By its standard a circuit breaker has to carry its ratings, readable for life, on the front.

- Place: a flat area of a moulded PC-ABS panel, 66 wide and 258 high, beside the slot of a hand lever.
- Content: about twenty short lines of type, ratings and standards, readable at arm's length.
- It must not lift, curl or catch a sleeve, and must bear wiping with cleaning agents.
- Nothing may pass through the panel, because live control wiring lies behind it.
- Indoors, up to 40 °C, no load. 25,000 a year.

Screws or rivets would go through the panel, so the plate is glued, and that sets its form: thin, flat and light. I take aluminium 5052 of 0.5 mm. It lies flat under the glue and stands up too little to catch a sleeve. A printed film would be cheaper, but its edges lift and its type wears with years of wiping.

The plate is 62 x 129. That leaves 2 mm on each side of the 66 available, so a slightly crooked plate still lies on the flat. Twenty lines get 6 mm each, enough for type of about 3 mm.

It is blanked in one stroke, with corners of 2 mm radius, since sharp ones are the first to lift and scratch. Anodising gives a hard surface that bears cleaning and takes the marking.

CAD program (CadQuery, mm):

```python
"""Rating plate."""

import cadquery as cq

RATING_X, RATING_Z = (75, 137), (87, 216)

result = (
    cq.Workplane("XY")
    .box(RATING_X[1] - RATING_X[0], RATING_Z[1] - RATING_Z[0], 0.5, centered=False)
    .translate((RATING_X[0], RATING_Z[0], 0))
    .edges("|Z")
    .fillet(2)
)
```
